This is the rim of the front wheel of a rubber track, and it turns the track round at a radius of 116 mm while running between two rows of guide horns that leave 26 mm free. It sits on a turned hub of 65.96 mm diameter, against a flange of 102 mm diameter that has six 9 mm holes on an 84 mm circle. The track pulls on the wheel with up to 11.3 kN when a stone gets in, at up to 107 rpm, in mud and water; the yearly need is 120.

A single disc between the horns both carries and guides the track. It is cut from 20 mm S355 plate, which leaves 3 mm to the horns on each side, and is then bored and tapped.

The 66 mm bore fits the hub closely, so the pull goes straight from disc to hub and not through the screws. Over 19 mm of bore, 11.3 kN press with 9 MPa. The bore has a 1 mm chamfer on the flange's side, so the disc seats flat and doesn't ride on the corner.

Six M8 threads go through the plate. With the threads in the disc, the screws come in from the flange and need no nuts on the other side.

Six 44 mm holes on a 152 mm circle take out 1.4 kg. They are turned by 30 degrees from the screws. The rim keeps 18 mm of metal outside them, and the spokes between them are 32 mm wide.

The part in FreeCAD (millimetres):

```python
"""Idler disc."""

import math
import FreeCAD as App
import Part
from FreeCAD import Vector

PATH_R = 116
IDLER_T = 20
IDLER_HUB_D = 66
IDLER_PCD = 84


def polar(r, angle):
    return r * math.cos(math.radians(angle)), r * math.sin(math.radians(angle))


def bolt_circle(pcd, count, start=0):
    return [polar(pcd / 2, start + 360 * k / count) for k in range(count)]


def holes(top, places, d, depth):
    """Holes from the height top down into the piece."""
    return [Part.makeCylinder(d / 2, depth, Vector(x, y, top - depth)) for x, y in places]


IDLER_SCREWS = bolt_circle(IDLER_PCD, 6)

rim, half = 2 * PATH_R - 0.1, IDLER_T / 2
base = Vector(0, 0, -half)
disc = Part.makeCylinder(rim / 2, IDLER_T, base)
disc = disc.cut(Part.makeCylinder(IDLER_HUB_D / 2, IDLER_T, base))

# Chamfer on the upper edge of the hub bore
bore_edge = [
    e for e in disc.Edges
    if isinstance(e.Curve, Part.Circle)
    and abs(e.Curve.Radius - IDLER_HUB_D / 2) < 1e-6
    and abs(e.CenterOfMass.z - half) < 1e-6
]
disc = disc.makeChamfer(1, bore_edge)

disc = disc.cut(holes(half, IDLER_SCREWS, 8, IDLER_T))  # M8
disc = disc.cut(holes(half, bolt_circle(152, 6, 30), 44, IDLER_T))

result = disc
Part.show(result)
```
